A survey arm's slew turret needs its lower half, two a year, clamped between a foot flange and the turret; the datum is the slew axis and the flange's top face. The flange has a 50 mm recess 3.5 mm deep, six M5 screws rise through it on a 104 mm circle at 15, 75, 135, 225, 285 and 345 degrees, and the turret's underside, 17 mm up, is a 118 mm round neck with a 58 mm wide arm out to x = -132. Between them a belt drive turns 5.5 to 16.5 mm up, 55 mm across on the axis and 22 mm at x = -107, where three M3 motor screws, 15 mm from the motor's axis (outward and to both sides), are driven from below; a fixed 25 mm cable liner fills the middle, and the arm's drive can tilt the joint with 230 N m.

This is a plate with a belt running inside it, so I mill it from 6061-T6 and give it the turret's own outline. A pocket 13 mm deep leaves a 4 mm floor, 1.5 mm under the lowest turning part, and stands 4.5 mm clear of the belt round the axis. At the arm's end the wall is 5 mm; where the arm leaves the neck it is 3.1 mm, and it is thinnest behind the blind hole in the arm's side, at 2.4 mm.

The six M5 screws pass through solid metal outside the pocket. With 230 N m the worst one is pulled by about 4 x 230 / (6 x 0.104) = 1.5 kN, which is modest for an M5.

A spigot 49.92 mm across and 3 mm high centres the base in the flange. The 32 mm hole clears the liner by 3.5 mm all round. Three 6.5 mm holes in the floor let a key reach the motor's screws with the belt on. The side also has a small flat land and two blind 3 mm holes.

The model, in FreeCAD:

```python
"""Turret base. The slew axis is x = y = 0, and the flange's top face lies at z = 92."""

import math
import FreeCAD as App
import Part
from FreeCAD import Vector

SLIP = 0.04  # off the spigot's radius
CLEARANCE = {2: 2.4, 2.5: 2.9, 3: 3.4, 4: 4.5, 5: 5.5, 6: 6.6}  # ISO 273 medium
CAN_D = 50
MOTOR_PCD = 30
KEY_HOLE = 6.5
BELT_PITCH = 3


class Belt:
    """The large pulley is on the joint's axis; the motor lies at heading in the plane of the belt.

    The motor's screws stand beside and beyond the belt's runs, where a key reaches them with the belt on.
    """

    def __init__(self, teeth, large, small, heading, screws):
        self.teeth, self.large, self.small = teeth, large, small
        self.heading, self.screws = heading, screws

    @property
    def radii(self):
        return [n * BELT_PITCH / math.tau for n in (self.large, self.small)]

    @property
    def span(self):
        (a, b), span = self.radii, 100
        for _ in range(8):
            lean = math.asin((a - b) / span)
            span = (self.teeth * BELT_PITCH - math.pi * (a + b) - 2 * lean * (a - b)) / (2 * math.cos(lean))
        return span

    @property
    def motor(self):
        return polar(self.span, self.heading)

    @property
    def slots(self):
        return [polar(MOTOR_PCD / 2, self.heading + angle, self.motor) for angle in self.screws]


SLEW_BELT = Belt(110, 56, 20, 180, (0, 90, 270))
PILOT_H = 3
HARNESS_HOLE = 32
FOOT_TOP = 92
TURRET_SEAM = 109
TURRET_D, TURRET_ARM_W, TURRET_PCD, TURRET_PILOT = 118, 58, 104, 50  # screws and pilot


def polar(radius, angle, about=(0, 0)):
    return about[0] + radius * math.cos(math.radians(angle)), about[1] + radius * math.sin(math.radians(angle))


def hull(circles):
    """Face of a band drawn anticlockwise round circles (u, v, r)."""
    pairs = list(zip(circles, circles[1:] + circles[:1]))
    normals = [math.degrees(math.atan2(b[1] - a[1], b[0] - a[0]) - math.acos((a[2] - b[2]) / math.dist(a[:2], b[:2]))) for a, b in pairs]
    edges = []
    for k, (a, b) in enumerate(pairs):
        start, wrap = normals[k - 1], (normals[k] - normals[k - 1]) % 360
        arc = [Vector(*polar(a[2], start + wrap * share, a), 0) for share in (0, 0.5, 1)]
        edges.append(Part.Arc(*arc).toShape())
        edges.append(Part.LineSegment(arc[2], Vector(*polar(b[2], normals[k], b), 0)).toShape())
    return Part.Face(Part.Wire(edges))


def slab(start, end, face):
    """Extrudes a face along z from start to end."""
    return face.translated(Vector(0, 0, start)).extrude(Vector(0, 0, end - start))


TURRET_SPOTS = [polar(TURRET_PCD / 2, angle) for angle in (15, 75, 135, 225, 285, 345)]


def turret_plan(end):
    """The neck with the arm that carries the slew motor."""
    half_width, radius = TURRET_ARM_W / 2, TURRET_D / 2
    blend, corner = 9, 24

    # blend between the neck and the arm
    centre = Vector(-math.sqrt((radius + blend) ** 2 - (half_width + blend) ** 2), half_width + blend, 0)
    on_neck = centre * (radius / (radius + blend))
    on_arm = Vector(centre.x, half_width, 0)
    toward = (on_neck - centre) + (on_arm - centre)
    blend_mid = centre + toward * (blend / toward.Length)

    # rounded end of the arm
    side = Vector(end + corner, half_width, 0)
    tip = Vector(end, half_width - corner, 0)
    corner_mid = Vector(*polar(corner, 135, (end + corner, half_width - corner)), 0)

    half = [
        Part.Arc(on_neck, blend_mid, on_arm).toShape(),
        Part.LineSegment(on_arm, side).toShape(),
        Part.Arc(side, corner_mid, tip).toShape(),
    ]
    other_half = [edge.mirror(Vector(0, 0, 0), Vector(0, 1, 0)) for edge in reversed(half)]
    neck = Part.Arc(Vector(on_neck.x, -on_neck.y, 0), Vector(radius, 0, 0), on_neck).toShape()
    flat = Part.LineSegment(tip, Vector(tip.x, -tip.y, 0)).toShape()
    return Part.Face(Part.Wire([neck] + half + [flat] + other_half))


def belt_way():
    return hull([(0, 0, 32), (*SLEW_BELT.motor, 20)])


base = slab(FOOT_TOP, TURRET_SEAM, turret_plan(-SLEW_BELT.span - CAN_D / 2))
base = base.cut(slab(FOOT_TOP + 4, TURRET_SEAM, belt_way()))
spigot = Part.makeCylinder(TURRET_PILOT / 2 - SLIP, PILOT_H, Vector(0, 0, FOOT_TOP - PILOT_H))
base = base.fuse(spigot).removeSplitter()

cuts = [Part.makeCylinder(HARNESS_HOLE / 2, TURRET_SEAM)]
cuts += [Part.makeCylinder(KEY_HOLE / 2, TURRET_SEAM, Vector(x, y, 0)) for x, y in SLEW_BELT.slots]
cuts.append(Part.makeBox(20, TURRET_D / 2 + 0.3, TURRET_SEAM - FOOT_TOP, Vector(-10, -TURRET_D, FOOT_TOP)))  # land round the hole
cuts.append(Part.makeCylinder(3 / 2, 7, Vector(0, -TURRET_D / 2, 104), Vector(0, 1, 0)))
cuts.append(Part.makeCylinder(3 / 2, 6, Vector(-104, -TURRET_ARM_W / 2, 102), Vector(0, 1, 0)))
cuts += [Part.makeCylinder(CLEARANCE[5] / 2, 26, Vector(x, y, TURRET_SEAM), Vector(0, 0, -1)) for x, y in TURRET_SPOTS]
for tool in cuts:
    base = base.cut(tool)

result = base.removeSplitter()
Part.show(result)
```
